A small survey drone keeps its autopilot and a 2.4 GHz radio on a deck, under an opening in its upper skin. This part covers them. Lengths run forward from the aircraft's centre, heights from the deck's top face.

- The opening is a teardrop from x = -140.7 to 215.7. Its half-width is 46.7 mm at x = 130, 39.7 at 40, 27.7 at -50 and 15.7 at -122. The skin's edge lies roughly 6 to 11 mm over the deck.
- The autopilot stands 20 mm high at x = 82 to 136, 39 mm wide. The radio is 10 mm high.
- A 3 mm carrier plate, cut to suit this part, lies on the deck inside its rim and holds it down.
- Radio signals must pass.
- Air load in cruise at 20 m/s is about 6 N. It works outdoors, in sun.
- It comes off by hand for service.
- 40 a year.

The cover must let radio through, weigh little and keep its shape under 6 N of air load. Polycarbonate does this. Plain sheet turns yellow and brittle in the sun, so it must be a UV-stabilised grade. Thermoforming suits 40 a year, since it needs only one simple former.

I make the upper part half-round in every cross-section, about an axis 6 mm over the deck. Curved both ways, a 0.8 mm wall is stiff without ribs. The top comes about 52 mm over the deck, far above the 20 mm autopilot, and the long taper aft lets the air close behind it.

Below the axis a short skirt runs down through the opening and widens by 3 degrees, so the part leaves its former. At the axis the outline is 0.7 mm smaller than the opening all round, and at the flared rim still 0.4 mm, enough to lift it out by hand. The rim stops 0.15 mm over the deck, so the carrier plate takes the seat and not the thin edge.

The model, in CadQuery:

```python
"""Canopy. z = 0 lies 40 mm under the deck's top face."""

import math
import cadquery as cq

PLY = 3
GLUE = 0.15
DRAFT = 3
DOME = 0.8
CANOPY = [(215, 0), (185, 36), (130, 46), (40, 39), (-50, 27), (-122, 15), (-140, 0)]  # x, radius
CANOPY_AXIS = 46
DECK_Z = 37


def taper(height):
    return height * math.tan(math.radians(DRAFT))


def canopy_profile(grow, height):
    """Half of the canopy's plan, an open curve from nose to tail."""
    middle, half = (CANOPY[0][0] + CANOPY[-1][0]) / 2, (CANOPY[0][0] - CANOPY[-1][0]) / 2
    points = [(middle + (x - middle) * (1 + grow / half), r and r + grow) for x, r in CANOPY]
    return cq.Workplane("XY", origin=(0, 0, height)).spline(
        points,
        tangents=[(0, 70), (0, -40)],
        parameters=[math.acos((x - middle) / half) for x, _ in CANOPY],
        scale=False,
    )


def canopy_plan(grow, height):
    """The whole plan, its two halves joined into one smooth curve."""
    side = canopy_profile(grow, height).val()
    outline = cq.Wire.assembleEdges([side, side.mirror("XZ")])
    return cq.Face.makeFromWires(outline).clean().outerWire()


def canopy_body(grow, foot):
    dome = canopy_profile(grow, CANOPY_AXIS).close().revolve(180, (0, 0, 0), (1, 0, 0))
    skirt = cq.Solid.makeLoft(
        [canopy_plan(grow + taper(CANOPY_AXIS - height), height) for height in (CANOPY_AXIS, foot)],
        True,
    )
    return dome.union(cq.Workplane(obj=skirt))


rim = DECK_Z + PLY + GLUE
result = canopy_body(0, rim).cut(canopy_body(-DOME, rim - 1))
```
